The shelf roofs the electronics bay of a carrier robot and seats its lift-out cargo bin, loaded with 20 kg; rain that gets past the lid must run off at the sides. From the robot's centreline (x), the wheel axle (y, rearward) and the shelf's seat (z), it lies on two channels with backs at x = ±98 and M4 nuts at x = ±85, y = -10 and 150, while the bin's base reaches x = ±162 and y = 28 to 242, its walls lean out 1.5° and its floor is raised 5 mm within x = ±110, y = 55 to 185. Two rubber bumpers, 20 mm across and 15 long, must stand behind the bin at x = ±100, z = 14; leads rise ahead of y = -90, a connector begins at y = 267.5, side frames stand at x = ±199.5, and 300 shelves are needed a year.

The shelf has to shed water, carry the bin and stop it sliding. I cut it from 1 mm 5052 sheet and bend every stop from the same blank. The bin's floor bears on it ahead of and behind its raised part, where it crosses the two channels, so thin sheet is enough.

The main plate is 208 mm wide and overhangs each channel by 6 mm, so water drips outside the bay. A 16 mm front lip keeps it from running forward to the leads. Four wings reach out under the bin's corners. Their 14 mm tabs stand at x = ±163.5, about 1.5 mm from the bin's base, and two lips at y = 27 stop it moving forward.

The rear lip is 26 mm high, because a 20 mm bumper centred at 14 reaches up to 24. Its face at y = 258 leaves the bumpers less than 1 mm from the bin. The two rear screw heads lie under the raised part of the bin's floor, the front two ahead of the bin.

The model, in FreeCAD:

```python
"""Shelf. Its underside lies on z = 0; what falls on it runs off at the sides."""

import FreeCAD as App
import Part
from FreeCAD import Vector
import math

DECK_HALF = 98
RIVET_IN = 13
SHELF_T, SHELF_HALF, SHELF_Y, SHELF_LIPS = 1, 104, (-77.5, 258), (16, 26)  # roof of the electronics bay and seat of the bin, with a front and a rear lip
WING_HALF, WINGS_Y, WING_TAB, WING_LIP = 163.5, (75, 195), (20, 14), (27, 110)  # its wings carry the bin's corners; their tabs stop it sideways, and two lips (y, from x) forward
SHELF_SCREWS_Y = (-10, 150)
SIDES = (1, -1)  # left, right
CLEAR = {3: 3.4, 4: 4.5, 5: 5.5, 6: 6.6}
XZ = App.Rotation(Vector(1, 0, 0), 90)  # drawn x, y become x, z
YZ = App.Rotation(Vector(1, 1, 1), 120)  # drawn x, y become y, z


def outline(*corners):
    """A closed outline. A corner's third number rounds it."""
    points, runs = [Vector(c[0], c[1], 0) for c in corners], []
    for k, (corner, p) in enumerate(zip(corners, points)):
        size = corner[2] if len(corner) > 2 else 0
        a, b = (points[k - 1] - p).normalize(), (points[(k + 1) % len(points)] - p).normalize()
        half = math.acos(max(-1, min(1, a.dot(b)))) / 2
        cut = size / math.tan(half)
        crown = p + (a + b).normalize() * (size / math.sin(half) - size)
        runs.append((p + a * cut, crown, p + b * cut))
    edges = []
    for (start, crown, end), following in zip(runs, runs[1:] + runs[:1]):
        if (end - start).Length > 1e-6:
            edges.append(Part.Arc(start, crown, end).toShape())
        if (following[0] - end).Length > 1e-6:
            edges.append(Part.LineSegment(end, following[0]).toShape())
    return Part.Face(Part.Wire(edges))


def strip(t, *corners, base, rotation):
    """A bent sheet's section: one face runs through the corners (u, v, inside radius), the sheet lies to its left."""
    points = [Vector(c[0], c[1], 0) for c in corners]
    ways = [(b - a).normalize() for a, b in zip(points, points[1:])]
    near, far = [], []
    for corner, p, a, b in zip(corners, points, ways[:1] + ways, ways + ways[-1:]):
        q = p + Vector(-a.y - b.y, a.x + b.x, 0) * (t / (1 + a.dot(b)))
        radii = (0, 0) if len(corner) < 3 else (corner[2] + t, corner[2]) if a.cross(b).z > 0 else (corner[2], corner[2] + t)
        near.append((p.x, p.y, radii[0]))
        far.append((q.x, q.y, radii[1]))
    face = outline(*near, *far[::-1])
    face.Placement = App.Placement(base, rotation)
    return face


(front, rear), t, (tab, high) = SHELF_Y, SHELF_T, WING_TAB
side, end, (stop, start) = WING_HALF - t, WING_HALF - 3 * t, WING_LIP

half = [(SHELF_HALF, front + t), (SHELF_HALF, stop + 5 * t, 2), (start, stop + 5 * t, 2), (start, stop + t), (end, stop + t),
        (end, WINGS_Y[0] - tab, 1), (side, WINGS_Y[0] - tab), (side, WINGS_Y[0]), (SHELF_HALF, WINGS_Y[0], 10),
        (SHELF_HALF, WINGS_Y[1], 10), (side, WINGS_Y[1]), (side, WINGS_Y[1] + tab), (end, WINGS_Y[1] + tab, 1), (end, rear - t)]
plate = outline(*half, *[(-c[0], *c[1:]) for c in half[::-1]]).extrude(Vector(0, 0, t))
for s in SIDES:
    for y in SHELF_SCREWS_Y:
        plate = plate.cut(Part.makeCylinder(CLEAR[4] / 2, t + 2, Vector(s * (DECK_HALF - RIVET_IN), y, -1)))

front_lip = strip(t, (front - t, SHELF_LIPS[0]), (front - t, 0, t), (front + t, 0),
                  base=Vector(-SHELF_HALF, 0, 0), rotation=YZ).extrude(Vector(2 * SHELF_HALF, 0, 0))
rear_lip = strip(t, (rear - t, 0), (rear + t, 0, t), (rear + t, SHELF_LIPS[1]),
                 base=Vector(-end, 0, 0), rotation=YZ).extrude(Vector(2 * end, 0, 0))

wing = [strip(t, (stop - t, high), (stop - t, 0, t), (stop + t, 0),
              base=Vector(start, 0, 0), rotation=YZ).extrude(Vector(end - start, 0, 0))]
for y in (WINGS_Y[0] - tab, WINGS_Y[1]):
    wing.append(strip(t, (side, 0), (WING_HALF + t, 0, t), (WING_HALF + t, high),
                      base=Vector(0, y, 0), rotation=XZ).extrude(Vector(0, tab, 0)))
other_wing = [bend.mirror(Vector(0, 0, 0), Vector(1, 0, 0)) for bend in wing]

result = plate.multiFuse([front_lip, rear_lip] + wing + other_wing).removeSplitter()
Part.show(result)
```
